Ahead of a spraying drone's dome, a level shelf carries the pod with its camera and two lamps. One per machine, 200 a year.

Positions from the dome's axis, with the nose toward -y:
- It rests on four 5 mm posts with M3 threads in their tops, at (±104.7, -79.2) and (±79.2, -104.7).
- At this height the dome reaches a radius of 75.5 mm and must not be touched. Its shoulder runs on outward under the shelf, and at a radius of 78 mm comes within 1.8 mm of the underside.
- The pod is 102 mm wide and 30 mm deep, and is screwed on from below by two 2.9 mm tapping screws at (±19, -96).
- The pod's metal foot, 56 x 24 mm, lies flat on the shelf and brings 6 W of lamp heat, which has to leave through the shelf into the air.
- The lamps' lead goes down at (-38, -101) through a grommet made for a 12 mm hole in 2 mm sheet.
- Sun, rain and pesticide.

Heat decides the material: the shelf is the lamps' cooler as well as their support. I cut it by laser from 2 mm 5052 aluminium, which also suits the grommet, and paint it against the weather.

The plate has about 10,600 mm² a side, and the pod covers about 3,100 mm² of the top. With the other 18,100 mm² in still air at 10 W/m²K, 6 W warms it by 6/(0.0181 × 10) = 33 K; the wind of flight improves on that.

A cut-out of 78 mm radius clears the dome by 2.5 mm on the level, and by about 1.7 mm where the shoulder passes under its edge. In front of it 40 mm of plate remains for the pod's foot. The outline is about 231 mm wide, with sloping front corners that keep about 6.5 mm from the post centres to the edge. All six screw holes are 3.4 mm and the lead's hole is 12 mm. Nothing is bent.

The part in build123d (millimetres):

```python
"""Shelf."""

import math
from build123d import *

ARM_ANGLES = (45, 135, 225, 315)  # the drone's arms: two rear, then two front
M3_CLEAR = 3.4
SADDLE_AT = 130
POST_Y = 18
SHELF_T = 2
SHELF_CUT_R = 78
SHELF = ((-75, -118, 5), (75, -118, 5), (117, -76, 5), (106, -57, 5), (-106, -57, 5), (-117, -76, 5))
POD_Y = -108
POD_SCREW_X = 19
POD_SCREW_Y = 12
LAMP_WAY = (-38, -101)
LAMP_WAY_D = 12
CUT = Mode.SUBTRACT


def polar(radius, angle, about=(0, 0)):
    return about[0] + radius * math.cos(math.radians(angle)), about[1] + radius * math.sin(math.radians(angle))


def turned(point, angle):
    return polar(point[1], angle + 90, polar(point[0], angle))


def area(points):
    return sum(a[0] * b[1] - b[0] * a[1] for a, b in zip(points, [*points[1:], points[0]])) / 2


def outline(points):
    """A face through corners (x, y) or (x, y, radius)."""
    points = list(points) if area(points) > 0 else list(points)[::-1]
    with BuildSketch(mode=Mode.PRIVATE) as sketch:
        Polygon(*[p[:2] for p in points], align=None)
        for p in points:
            if len(p) > 2 and p[2] > 0:
                fillet(sketch.vertices().sort_by_distance((*p[:2], 0))[0], p[2])
    return sketch.sketch


POSTS = [turned((SADDLE_AT, y), a) for a in ARM_ANGLES[2:] for y in (-POST_Y, POST_Y)]
POD_SCREWS = [(x, POD_Y + POD_SCREW_Y) for x in (-POD_SCREW_X, POD_SCREW_X)]

with BuildPart() as shelf:
    with BuildSketch():
        add(outline(SHELF))
        Circle(SHELF_CUT_R, mode=CUT)
        with Locations(*POSTS, *POD_SCREWS):
            Circle(M3_CLEAR / 2, mode=CUT)
        with Locations(LAMP_WAY):
            Circle(LAMP_WAY_D / 2, mode=CUT)
    extrude(amount=SHELF_T)

result = shelf.part
```
